The rear half of an air cylinder's through rod carries an adjustable stop. Datum: its front end, seated in a 10 mm socket, 2.5 mm deep, in the piston set.

- A working rod's M7 x 0.75 stud enters by 10.5 mm and is tightened to 5 N m.
- The rod slides in a 10.03 mm bush and a lip seal. The rear nose ends at 44.3 mm with the piston home and at 94.7 mm at full stroke. No thread may enter the nose.
- A stop sleeve rests against that nose at either extreme setting. Its M10 x 1.25 thread lies 55 to 67 mm behind the nose, followed by a 6 mm lock nut.
- At least 10 mm of sleeve thread must engage at both extremes.
- The rod must be held against turning at every setting.
- End blows pull with about 1.5 kN.
- 10,000 a year.

The two nose positions fix the thread. At full stroke the nose is at 94.7 mm, so the ramp up to the plain rod ends at 97.5 mm, 2.8 mm outside it. Full thread starts at 101 mm. With the piston home, the sleeve's thread reaches 111.3 mm, which leaves 10 mm engaged after its chamfer. The rod is 171.5 mm long, 3.8 mm past the lock nut at full stroke.

Flats on the side would be hidden by the sleeve or run under the seal. A 5 mm hexagon socket, 7 mm deep, is broached into the tip and stays open at every setting. Its 60° mouth supports the rod on the tailstock while the long thread is cut.

The rod is C45, ground to 9.94 mm and chromed to 9.98 mm for the seal. The front hole is tapped 13 mm deep, so the stud does not reach the end of the thread.

CAD program (FreeCAD, mm):

```python
"""Rear rod. Origin on the end that bears on the magnet holder, tip toward +Z."""

from math import cos, radians, sin, tan

import FreeCAD as App
import Part
from FreeCAD import Vector

ROD_D = 10
STROKE, ADJUSTMENT = 50, 50
BODY_L = 76 + STROKE  # between the mounting shoulders
REAR_REACH = 41 + ADJUSTMENT
LEAD_IN = 0.3
CHROME, ROD_PLAY = 0.02, 0.02  # 10 f8 as plated. Ground and chromed here, as the shop has no ready chromed 10 mm bar
TIP_CHAMFER = 1
ROD_RELIEF_D, ROD_RELIEF_L, ROD_RAMP = 8.3, 2, 1.5  # the ramp leads the rod seal on
REAR_THREAD_L = 22.5 + ADJUSTMENT  # leaves the sleeve a full diameter of thread at no stroke
STUD_D = 7
STUD_TAP_L, STUD_DRILL_D, STUD_DRILL_L = 13, 6.3, 16
SOCKET_AF, SOCKET_L = 5.05, 7  # a 5 mm hexagon key, ISO 2936, holds the rear rod by its tip at any setting
SOCKET_DRILL_D, SOCKET_DRILL_L, CENTRE_D = 5.2, 9.5, 6.5  # the socket's pilot hole with chip room, and its 60 degree mouth
PISTON_L = 14
HOLDER_L = 6
HOLDER_SOCKET = 2.5
ROD_GROUND_D = ROD_D - ROD_PLAY - 2 * CHROME
STACK_L = PISTON_L + HOLDER_L
REAR_ROD_L = REAR_REACH + (BODY_L + STROKE - STACK_L) / 2 + HOLDER_SOCKET
CENTRE_L = CENTRE_D / 2 / tan(radians(60 / 2))
AXIS = Vector(0, 0, 1)


def half_section(*points):
    """A closed outline of (radius, z), to be revolved."""
    corners = [Vector(r, 0, z) for r, z in points]
    return Part.Face(Part.makePolygon(corners + corners[:1]))


def drill_point(d):
    return d / 2 / tan(radians(118 / 2))


def drilled(d, depth, mouth=0, way=1):
    """Section of a hole drilled along the axis from z = mouth."""
    return half_section((0, mouth), (d / 2, mouth), (d / 2, mouth + way * depth), (0, mouth + way * (depth + drill_point(d))))


def threaded_end(tip, length, d, tip_chamfer, relief_d, relief_l, way=1):
    """Outline of an outside thread from its tip to the end of its relief."""
    r, neck, root = d / 2, relief_d / 2, tip - way * length
    return [(r - tip_chamfer, tip), (r, tip - way * tip_chamfer), (r, root + way * relief_l),
            (neck, root + way * (relief_l - r + neck)), (neck, root)]


def rod_end(tip, length):
    """Outline of an M10 x 1.25 rod end, with the ramp up to the ground diameter."""
    return [*threaded_end(tip, length, ROD_D, TIP_CHAMFER, ROD_RELIEF_D, ROD_RELIEF_L), (ROD_GROUND_D / 2, tip - length - ROD_RAMP)]


rod = half_section((0, REAR_ROD_L), *rod_end(REAR_ROD_L, REAR_THREAD_L), (ROD_GROUND_D / 2, LEAD_IN),
                   (ROD_GROUND_D / 2 - LEAD_IN, 0), (0, 0)).revolve(Vector(), AXIS, 360)

# Tapped hole for the working rod's stud
rod = rod.cut(drilled(STUD_DRILL_D, STUD_DRILL_L).revolve(Vector(), AXIS, 360))
stud_tap = half_section((0, 0), (STUD_D / 2 + LEAD_IN, 0), (STUD_D / 2, LEAD_IN), (STUD_D / 2, STUD_TAP_L), (0, STUD_TAP_L))
rod = rod.cut(stud_tap.revolve(Vector(), AXIS, 360))

# Hexagon socket in the tip
rod = rod.cut(drilled(SOCKET_DRILL_D, SOCKET_DRILL_L, REAR_ROD_L, -1).revolve(Vector(), AXIS, 360))
rod = rod.cut(Part.makeCone(0, CENTRE_D / 2, CENTRE_L, Vector(0, 0, REAR_ROD_L - CENTRE_L)))
corner_r = SOCKET_AF / 2 / cos(radians(30))
hexagon = Part.makePolygon([Vector(corner_r * cos(radians(60 * (i % 6))), corner_r * sin(radians(60 * (i % 6))), REAR_ROD_L)
                            for i in range(7)])
rod = rod.cut(Part.Face(hexagon).extrude(Vector(0, 0, -SOCKET_L)))

result = rod
Part.show(result)
```
